- Job: one phase of a three-phase motor, 88 turns in series, shared equally by four teeth 90° apart. The other two phases fill the teeth between.
- Current: 17 A continuous, 36 A for seconds; the winding may reach 130 °C.
- Tooth, from the motor's axis: 11.5 mm wide with 0.25 mm paper each side, iron 133.35 mm long. End guards leave radii 38.1 to 55.5 for wire, and turn it round a 5.75 mm radius, centred 1.5 mm beyond the iron. Notches 2.4 mm wide, 7 mm either side of the tooth's middle, let the wire through their outer wall.
- Each coil keeps to its own half of the slot, 15° from the tooth's middle, and leaves room for a 0.5 mm sheet there.
- Start: bare for 8 mm, ending 19 mm behind the iron, 60.2 mm out and 7 mm beside the tooth's middle.
- Finish: bare for 8 mm, lying 23 mm behind the iron, pointing to the tooth before.
- Everything stays within 28.5 mm behind the iron.
- From tooth to tooth the wire wears a glass sleeve, 2 mm bore and 3 mm outside, against the other phases' coils. It is threaded on before winding.
- 1,500 a year.

A joint between coils is a place to fail, so one unbroken wire covers all four teeth. It is laid turn by turn on loose segments.

Each tooth takes 22 turns. I use 1.8 mm copper, 1.94 mm over its heavy enamel, at 2 mm pitch: 17 / 2.54 = 6.7 A/mm². Eight turns fill the radial room, and the next eight nest in their grooves. The third layer has six and ends at radius 44.2. A seventh would cross the middle of the slot. The gap to the next coil is then about 0.7 mm, enough for the sheet.

All crossings between turns are at the rear end, so the sides lie straight and packed. A phase takes about 29 m.

From tooth to tooth the wire runs in a spiral 16.5 mm behind the iron. The three phases' spirals lie side by side and never cross. Bends outside the coils have a 3 mm radius, gentle enough for the enamel.

The model, in CadQuery:

```python
"""Phase winding. One unbroken enamelled wire over every third tooth, with both ends stripped.

Z is the motor's axis, and z = 0 the middle of the iron; "behind" is toward -Z, from the iron's rear end.
The first tooth lies along +X, and the next ones follow toward +Y.
"""

import math
import cadquery as cq

TEETH, PHASES = 12, 3
TOOTH_PITCH = 360 / TEETH
STACKS, STACK_L = 3, 44.45
CORE_L = STACKS * STACK_L
TOOTH_W = 11.5
CAP_T = 1.5
LINER_T = 0.25
COPPER_D, WIRE_D, WIRE_PITCH, WIRE_BEND = 1.8, 1.94, 2, 3  # IEC 60317-13, grade 3, class 200; bare, and over its enamel
LAYERS = (8, 8, 6)
FIRST_TURN = (54.2, TOOTH_W / 2 + LINER_T + WIRE_PITCH / 2)
LAYER_STEP = WIRE_PITCH * math.sin(math.radians(60))
END_TURN = CORE_L / 2 + CAP_T - LINER_T  # where the first layer begins to turn round the end guard
LAYER_LIFT = 0.3  # at the rear end each layer lies across the one below, not in its grooves
RIDES = (1, 2, 0.6)  # further lift of the turn that climbs to a layer, and of the two that cross that turn
START_AT = (FIRST_TURN[0] + 2 * WIRE_BEND, -FIRST_TURN[1])
LINK_H, LINK_CHORDS = 16.5, 4  # height behind the core of the spirals from tooth to tooth, which lie side by side and never cross
START_H, STAR_H, TAIL_L, STRIPPED = 19, 23, 12, 8


def about_z(p, angle):
    """The point p, turned about the motor's axis by an angle in degrees."""
    c, s = math.cos(math.radians(angle)), math.sin(math.radians(angle))
    return cq.Vector(c * p.x - s * p.y, s * p.x + c * p.y, p.z)


def eased(corners, radius):
    """Where a line through these corners starts, enters and leaves its bends, and ends: (point, direction)."""
    ways = [(b - a).normalized() for a, b in zip(corners, corners[1:])]
    stations = [(corners[0], ways[0])]
    for corner, a, b in zip(corners[1:], ways, ways[1:]):
        back = radius * math.tan(a.getAngle(b) / 2)
        stations += [(corner - a * back, a), (corner + b * back, b)]
    return stations + [(corners[-1], ways[-1])]


def turns():
    """Radial place, half width and layer of each turn, in the order of winding."""
    x, out = FIRST_TURN[0], []
    for layer, count in enumerate(LAYERS):
        way = 1 if layer % 2 else -1
        out += [(x + way * k * WIRE_PITCH, FIRST_TURN[1] + layer * LAYER_STEP, layer) for k in range(count)]
        x = out[-1][0] + way * WIRE_PITCH / 2
    return out


FINISH_AT = turns()[-1][:2]


def on_tooth(tooth, at, behind):
    """A point of that tooth, so far behind the core."""
    return about_z(cq.Vector(*at, -CORE_L / 2 - behind), tooth * TOOTH_PITCH)


def lead_in(tooth):
    """Down over the yoke, and through the end guard's notch to the first turn."""
    turn, first = END_TURN - CORE_L / 2, (FIRST_TURN[0], -FIRST_TURN[1])
    return [on_tooth(tooth, START_AT, turn + WIRE_BEND), on_tooth(tooth, first, turn + WIRE_BEND), on_tooth(tooth, first, 0)]


def link_corners(tooth):
    """From this tooth's last turn, in a spiral that rests on the end turns, to the start of the phase's next tooth."""
    a, b = cq.Vector(*FINISH_AT), about_z(cq.Vector(*START_AT), PHASES * TOOTH_PITCH)
    angle = math.degrees(a.getAngle(b))
    shares = [k / LINK_CHORDS for k in range(LINK_CHORDS + 1)]
    spiral = [about_z(a.normalized(), share * angle) * (a.Length + share * (b.Length - a.Length)) for share in shares]
    return [on_tooth(tooth, (p.x, p.y), LINK_H) for p in spiral]


LINKED_TEETH, LAST_TOOTH = range(0, TEETH - PHASES, PHASES), TEETH - PHASES


def on_tail(tooth, out):
    """A point so far along that tooth's tail, which is bent toward the tooth before."""
    root, before = (on_tooth(k, FINISH_AT, STAR_H) for k in (tooth, tooth - 1))
    return root + (before - root).normalized() * out


def lead_ways(stripped=0):
    """One phase outside its coils: the start, three links from tooth to tooth, and the tail."""
    start = [on_tooth(0, START_AT, START_H - stripped), *lead_in(0)]
    links = [[on_tooth(k, FINISH_AT, 0), *link_corners(k), *lead_in(k + PHASES)] for k in LINKED_TEETH]
    tail = [on_tooth(LAST_TOOTH, FINISH_AT, 0), on_tail(LAST_TOOTH, 0), on_tail(LAST_TOOTH, TAIL_L - stripped)]
    return [eased(corners, WIRE_BEND) for corners in (start, *links, tail)]


def coil_way(tooth):
    """The turns lie nested along the tooth, and cross the layer below at the rear end."""
    ahead, stations = cq.Vector(0, 0, 1), []
    rides = {sum(LAYERS[:layer]) - 1 + k: lift for layer in range(1, len(LAYERS)) for k, lift in enumerate(RIDES)}
    for n, ((x, y, layer), after) in enumerate(zip(turns(), [*turns()[1:], None])):
        stations += [(cq.Vector(x, -y, END_TURN), ahead), (cq.Vector(x, y, END_TURN), -ahead)]
        if after:
            z = -END_TURN - layer * LAYER_LIFT - rides.get(n, 0)
            stations += [(cq.Vector(x, y, z), -ahead), (cq.Vector(after[0], -after[1], z), ahead)]
    return [(about_z(p, tooth * TOOTH_PITCH), way) for p, way in stations]


def tidied(stations):
    """Without stations that repeat, or that lie inside a straight."""
    out = []
    for p, way in stations:
        if out and (p - out[-1][0]).Length < 1e-6:
            continue
        if len(out) > 1 and all((way - w).Length < 1e-9 for _, w in out[-2:]):
            out.pop()
        out.append((p, way))
    return out


def phase_way(stripped=0):
    leads = lead_ways(stripped)
    return tidied(leads[0] + [s for k, lead in enumerate(leads[1:]) for s in coil_way(k * PHASES) + lead])


def wire_along(stations, d):
    path = cq.Wire.assembleEdges(
        [
            cq.Edge.makeLine(a, b) if (way - after).Length < 1e-9 else cq.Edge.makeTangentArc(a, way, b)
            for (a, way), (b, after) in zip(stations, stations[1:])
        ]
    )
    start, heading = stations[0]
    return (
        cq.Workplane(cq.Plane(origin=start, normal=heading))
        .circle(d / 2)
        .sweep(path, transition="transformed", clean=False)
    )


way = phase_way(STRIPPED)
winding = wire_along(way, WIRE_D)
for (end, heading), outward in ((way[0], -1), (way[-1], 1)):
    copper = (
        cq.Workplane(cq.Plane(origin=end, normal=heading * outward))
        .circle(COPPER_D / 2)
        .extrude(STRIPPED)
    )
    winding = winding.union(copper, clean=False)

result = winding
```
